When a spraying drone is packed in a van, something must keep each folded arm from swinging out. That is this part's job.

The arm is a 50 mm carbon tube. Take its axis as the datum. The frame's flat, upright face lies 61 mm inboard and has two M4 holes, 12 mm above and below the axis. The screws go in from the arm's side, with nuts behind the 2 mm web. A second arm crosses above or below; its nearest screw head is 35.7 mm from the axis and must stay clear.

In a corner taken at 0.5 g the arm pulls outward here with 40 N. It must hold that, yet snap in and out by hand, many times, without marking the tube. Expect sun, dust and chemical mist at 0 to 40 °C. We need 4,000 a year.

A snap-in saddle needs no loose strap or catch. The mouth is 42 mm wide for a 50 mm tube, so each jaw gives 4 mm. The jaws are 8 mm thick and about 40 mm long round the arc, which strains them by 1.5 x 8 x 4 / 40² = 3 %. Glass-filled nylon would be near breaking, so I mould the clip in hard TPU, about 75 Shore D, which is also kind to the tube. The grade must have at least 600 MPa at 40 °C. The pull peaks when each jaw has given 3 mm, which takes 600 x 24 x 8³ x 3 / (4 x 40³) = 86 N. With the lip then at 15° and friction of 0.3, two jaws on a rigid root would hold 2 x 86 x 0.62 = 107 N. The saddle bends over its window and roughly halves that, so I expect some 53 N to pull the arm out, where 40 N is needed; a pull test must confirm it. TPU of 64 Shore D, at about 250 MPa, would hold only 22 N. Even if the harder grade is three times as stiff at 0 °C, the clip's 160 N take only 160 x 387 / 819 = 76 N from a hand at the motor, since the clip is 387 mm from the arm's hinge and the motor 819 mm.

The mouth flares to guide the tube in. The outer radius of 33 mm leaves 2.7 mm to the crossing arm's screw. Behind the saddle, windows leave a 4 mm foot for the screws. Two 8 mm holes through the saddle let screws and driver reach it. The clip is 24 mm wide and drafted from its middle toward both ends. The screw holes are drilled afterwards.

The model, in CadQuery:

```python
"""Arm clip."""

import cadquery as cq

SIDES = (-1, 1)
CLEAR = {3: 3.4, 4: 4.5, 5: 5.5, 6: 6.6, 8: 9}  # ISO 273 medium

TUBE_D = 50
FORK_BACK = 61
CLIP_W = 24
CLIP_JAW = 8
CLIP_SCREW = 12


def clip_section(draft):
    """About the tube's axis, which is z; the foot lies inboard, toward +y, and x is upright."""
    jaw, half = 21 + draft, 21 - draft  # each jaw gives 4 mm: in TPU of 600 MPa some 53 N pull the arm out, where 0.5 g sideways asks 40
    foot = [(-half, 15), (half, 15), (half, FORK_BACK - draft), (-half, FORK_BACK - draft)]
    mouth = [(-jaw, 0), (-jaw, -13), (-jaw - 12, -35), (jaw + 12, -35), (jaw, -13), (jaw, 0)]
    return (
        cq.Sketch()
        .circle(TUBE_D / 2 + CLIP_JAW - draft)
        .polygon(foot + foot[:1])
        .circle(TUBE_D / 2 + draft, mode="s")
        .polygon(mouth + mouth[:1], mode="s")
        .clean()
    )


def clip_holes(y, d, depth):
    """The two screw holes, from y outward along +y."""
    return (
        cq.Workplane("XZ", origin=(0, y, 0))
        .pushPoints([(s * CLIP_SCREW, 0) for s in SIDES])
        .circle(d / 2)
        .extrude(-depth)
    )


corners = [(-17, 27.5), (-8, 32.5), (8, 32.5), (17, 27.5), (17, FORK_BACK - 4), (-17, FORK_BACK - 4)]
window = (
    cq.Sketch()
    .polygon(corners + corners[:1])
    .vertices("<Y")
    .fillet(2)
    .reset()
    .vertices(">Y")
    .fillet(1)
    .reset()
)

# One half, drafted from the middle plane outward, then its mirror image
clip = (
    cq.Workplane("XY")
    .placeSketch(clip_section(0), clip_section(0.15).moved(cq.Location(cq.Vector(0, 0, CLIP_W / 2))))
    .loft()
    .cut(cq.Workplane("XY").placeSketch(window).extrude(CLIP_W / 2, taper=-0.7))
    .mirror("XY", union=True)
)

# Screw heads pass through the tube's seat, screws through the foot
clip = clip.cut(clip_holes(17, 8, 18)).cut(clip_holes(FORK_BACK - 5, CLEAR[4], 6))

result = clip
```
